This piece joins a three-line pump head to its crankcase. Count forwards from the case's face and sideways from the middle line; lines are at 0 and ±43 mm.

- Case: 6 mm dowels at ±80 stand 8 mm proud. M10 x 100 screws with 2 mm washers pass through your part at ±79, 25.5 mm above and below, and carry 13.1 kN of pull.
- Plunger holders, 22 mm over corners, reach 56 mm. The plungers are 11 mm.
- Lip seals, 18 x 5 mm, lie at 60 to 65 mm.
- Packing supports have a 31 mm flange at 65 to 73 mm, with leaked water round it at up to 3.5 bar.
- Cylinders, 39.95 mm, start at 73 mm and need centring and an O-ring seat.
- Eight M10 screws from the front, at ±22.5 and ±63.5, 21.5 mm up and down, end at 64 mm. They clamp each flange with 59 kN.

Fresh water; 2,000 a year.

Only feed pressure and the screws' loads act here, so unhardened 316 stainless is enough. Each flange bears on about 480 mm², or 122 MPa, against a yield of 205. I mill the block from sawn bar, 178 x 71 x 79 mm, and passivate it.

Stepped bores are cut from the front: 40 mm for the cylinder, 36 mm for the flange and the water round it, 18 mm for the lip seal and 12 mm for the plunger. Thirty-degree lead-ins protect the seals. The 40 mm bore runs 0.5 mm past the cylinder's end, so the whole clamp goes through the flange. From the rear, 25 mm bores 57.5 mm deep give the holders 1.5 mm at full stroke.

The clamp screws find 18 mm of thread and use 15 mm. The case screws have 10.5 mm through holes. Two notches in the lower rear edge let a lever part the joint.

The model, in CadQuery:

```python
"""Housing block.

The model stands on the case's face: Z runs forwards from it, X sideways and Y up.
CASE_FRONT, CYLINDER_REAR, BLOCK_FRONT and SUPPORT_X count from the crank axis, 190 mm behind that face.
"""

import math
import cadquery as cq

PITCH = 43
ROWS = (-PITCH, 0, PITCH)
PLAY = 0.05
LEAD_IN, SHORT_LEAD_IN, LEAD_ANGLE = 0.7, 0.3, 30  # at the mouth of each bore that takes a seal
M10 = (10, 1.5, 8.5)
CASE_FRONT = 190
BLOCK_SCREWS = [(y, z) for y in (-79, 79) for z in (-25.5, 25.5)]
DOWELS = [(-80, 0), (80, 0)]
DOWEL_D = 6
DOWEL_HOLE = 9
PLUNGER_D = 11
HEAD_HEIGHT, HEAD_EDGE = 71, 0.7
BLOCK_FRONT, BLOCK_WIDTH = 269, 178
TIE_SCREWS = [(y, z) for y in (-63.5, -22.5, 22.5, 63.5) for z in (-21.5, 21.5)]
TIE_HOLE = 10.5
TIE_THREAD = 18
HEAD_NOTCH = (66, 12, 8, 3)  # pry notches: from the middle, width, reach, depth
CYLINDER_D = 40
CYLINDER_REAR = 263
NOSE_LENGTH = 6.5
SUPPORT_FLANGE = (31, 8)
LOW_SEAL = (18, 5)
SUPPORT_GALLERY = 36
HOLDER_ROOM = (25, 57.5)
BLOCK_LENGTH = BLOCK_FRONT - CASE_FRONT
SUPPORT_X = CYLINDER_REAR - SUPPORT_FLANGE[1]
BLOCK_BORES = [(CYLINDER_D, NOSE_LENGTH), (SUPPORT_GALLERY, BLOCK_FRONT - SUPPORT_X),
               (LOW_SEAL[0], BLOCK_FRONT - SUPPORT_X + LOW_SEAL[1]), (PLUNGER_D + 1, BLOCK_LENGTH - HOLDER_ROOM[1] + 1)]


def slope(degrees):
    return math.tan(math.radians(degrees))


def drill_depth(thread, depth):
    return depth + 2 * thread[1]


def tapped(body, face, points, thread, depth):
    """A blind tapped hole at each point of a face."""
    return bored(body, face, points, [(thread[0], depth), (thread[2], drill_depth(thread, depth))])


def bored(body, face, points, steps):
    """A stepped bore at each point of a face, from (diameter, depth) pairs."""
    for d, depth in steps:
        body = body.faces(face).workplane().pushPoints(points).hole(d, depth)
    return body


def lead_in(points, z, d, size=LEAD_IN):
    """A chamfer that lets a seal into the bore at each point, with its mouth at z."""
    cone = cq.Solid.makeCone(d / 2 + size, d / 2 - size, 2 * size / slope(LEAD_ANGLE),
                             cq.Vector(0, 0, 0), cq.Vector(0, 0, -1))
    return (
        cq.Workplane("XY", origin=(0, 0, z))
        .pushPoints(points)
        .eachpoint(lambda loc: cone.moved(loc), True)
    )


def pry_notches():
    """In the lower edge of a block's rear face."""
    side, width, reach, depth = HEAD_NOTCH
    return (
        cq.Workplane("XY")
        .pushPoints([(-side, -HEAD_HEIGHT / 2), (side, -HEAD_HEIGHT / 2)])
        .slot2D(2 * reach, width, 90)
        .extrude(depth)
    )


bore_points = [(y, 0) for y in ROWS]

block = (
    cq.Workplane("XY")
    .box(BLOCK_WIDTH, HEAD_HEIGHT, BLOCK_LENGTH, centered=(True, True, False))
    .edges()
    .chamfer(HEAD_EDGE)
    .cut(pry_notches())
)

block = bored(block, ">Z", bore_points, BLOCK_BORES)
block = block.cut(lead_in(bore_points, BLOCK_LENGTH, CYLINDER_D))
block = block.cut(lead_in(bore_points, SUPPORT_X - CASE_FRONT, LOW_SEAL[0], SHORT_LEAD_IN))
block = tapped(block, ">Z", TIE_SCREWS, M10, TIE_THREAD)

block = bored(block, "<Z", bore_points, [HOLDER_ROOM])
block = bored(block, "<Z", DOWELS, [(DOWEL_D + PLAY, DOWEL_HOLE)])

block = block.faces(">Z").workplane().pushPoints(BLOCK_SCREWS).hole(TIE_HOLE)

result = block
```
